Design the front end of a small servo motor, which carries the output bearing and mounts the motor. Take the face that meets the stator housing as zero. Behind it are the housing's 44 mm bore and, from 14 mm on, the windings. The 12 x 28 x 8 mm bearing has its front face at 1 mm behind zero and must be held both ways; it takes 93 N across and 39 N along. A circlip on the shaft, against the bearing's front face, is fitted from the front. In front, the mounting face lies at 7 mm, 55 mm square, with a 40 x 2.5 mm spigot and four 5.5 mm holes on a 63 mm circle at 45 degrees. A 26 x 7 mm lip seal runs on the 11 mm shaft. Four M3 tie rods, 25.2 mm out at 58 degrees either side of the horizontal, end in nuts below the mounting face. The joint to the housing must keep out splashing coolant. We build 400 a year.

The seats and spigots are round about one axis, so the shield is turned from 6061-T6 in two chuckings; flats and holes are milled afterwards.

The bearing sits in a 36 mm boss that reaches 12 mm back, 2 mm short of the windings. Its front face meets a 2 mm shoulder, and a circlip in a 29.4 mm groove holds it from behind. The bore between bearing and seal is 24 mm, which lets circlip pliers reach the clip on the shaft. The seal presses into a 26 mm bore, 7.8 mm deep.

A 43.96 mm spigot, 5 mm long, centres the shield in the housing and carries an O-ring. The rods pass outside that ring, so their holes need no seals. Their nuts lie in 9 mm wells, 4 mm deep, with 3 mm of flange left under them. The wells clear the 40 mm spigot by 0.7 mm.

The model, in FreeCAD:

```python
"""Front shield."""

import math
import FreeCAD as App
import Part
from FreeCAD import Vector

PLAY = 0.04  # a spigot under its bore
SLIP = 0.02  # the mounting spigot under its bore
LEAD = 0.5  # lead-in chamfers
CORD_GROOVE_W = 1.4
CORD_GROOVE_DEEP = 0.8
CORD_AT = 1.2  # from a spigot's root to its groove
M3_CLEAR = 3.4
FLANGE_T = 7
FLANGE_W, FLANGE_CORNER_D, FLANGE_PCD, FLANGE_HOLE = 55, 74, 63, 5.5
PILOT_D, PILOT_L = 40, 2.5
SHIELD_SPIGOT_L, SHIELD_BOSS_D, SHIELD_BOSS_L = 5, 36, 12
FRONT_BEARING = (12, 28, 8)  # 6001
FRONT_SEAT_AT = -1  # the bearing's shoulder, from the flange's underside
SHIELD_BORE = 24  # room for the circlip pliers
SEAL_D = 26
SEAL_DEEP = 7.8
BORE_CLIP_GROOVE = 29.4
BORE_CLIP_SLOT = 1.3
TIE_R = 25.2
TIE_ANGLE = 58
TIE_WELL, TIE_SINK = 9, 4  # their nuts lie below the mounting face and take a nut driver at 0.6 N m
HOUSING_BORE = 44


def polar(r, angle, side=0):
    """The point r out at that angle, and side to the left of it."""
    c, s = math.cos(math.radians(angle)), math.sin(math.radians(angle))
    return (r * c - side * s, r * s + side * c)


def ring_of(r, count, start=0):
    return [polar(r, start + 360 / count * k) for k in range(count)]


FLANGE_HOLES = ring_of(FLANGE_PCD / 2, 4, 45)
TIE_HOLES = [polar(TIE_R, a) for a in (TIE_ANGLE, 180 - TIE_ANGLE, 180 + TIE_ANGLE, -TIE_ANGLE)]


def section(points):
    """Half a section to revolve about z, from (diameter, z) corners."""
    corners = [Vector(d / 2, 0, z) for d, z in points]
    return Part.Face(Part.makePolygon(corners + corners[:1]))


def revolved(half):
    return half.revolve(Vector(0, 0, 0), Vector(0, 0, 1), 360)


def annulus(inner, outer, z0, z1):
    return section([(inner, z0), (outer, z0), (outer, z1), (inner, z1)])


def cord_groove(bore, root, way):
    """The O-ring's groove in a spigot that stands from z = root, upward (way 1) or downward."""
    return annulus(bore - 2 * CORD_GROOVE_DEEP, bore, root + way * CORD_AT, root + way * (CORD_AT + CORD_GROOVE_W))


def spigot(d, root, end, lead=LEAD):
    return section([(0, root), (d, root), (d, end - math.copysign(lead, end - root)), (d - 2 * lead, end), (0, end)])


def bore(d, mouth, floor, lead=LEAD):
    return section([(0, mouth), (d + 2 * lead, mouth), (d, mouth + math.copysign(lead, floor - mouth)), (d, floor), (0, floor)])


def on_top(points, z):
    return [Vector(x, y, z) for x, y in points]


def drilled(d, depth, at):
    return Part.makeCylinder(d / 2, depth, at, Vector(0, 0, -1))


seat, top = FRONT_SEAT_AT - FRONT_BEARING[2], FLANGE_T + PILOT_L

flange = Part.makeBox(FLANGE_W, FLANGE_W, FLANGE_T, Vector(-FLANGE_W / 2, -FLANGE_W / 2, 0))
flange = flange.common(Part.makeCylinder(FLANGE_CORNER_D / 2, FLANGE_T))
shield = flange.multiFuse([
    revolved(spigot(PILOT_D - SLIP, FLANGE_T, top)),
    revolved(spigot(HOUSING_BORE - PLAY, 0, -SHIELD_SPIGOT_L)),
    revolved(spigot(SHIELD_BOSS_D, 0, -SHIELD_BOSS_L)),
]).removeSplitter()

cuts = [
    revolved(cord_groove(HOUSING_BORE, 0, -1)),
    revolved(bore(FRONT_BEARING[1], -SHIELD_BOSS_L, FRONT_SEAT_AT)),
    revolved(annulus(0, BORE_CLIP_GROOVE, seat - BORE_CLIP_SLOT, seat)),
    revolved(bore(SEAL_D, top, top - SEAL_DEEP)),
    drilled(SHIELD_BORE, top + SHIELD_BOSS_L, Vector(0, 0, top)),
]
for p in on_top(FLANGE_HOLES, FLANGE_T):
    cuts.append(drilled(FLANGE_HOLE, FLANGE_T, p))
for p in on_top(TIE_HOLES, FLANGE_T):
    cuts.append(drilled(M3_CLEAR, FLANGE_T, p))
    cuts.append(drilled(TIE_WELL, TIE_SINK, p))
for tool in cuts:
    shield = shield.cut(tool)

result = shield.removeSplitter()
Part.show(result)
```
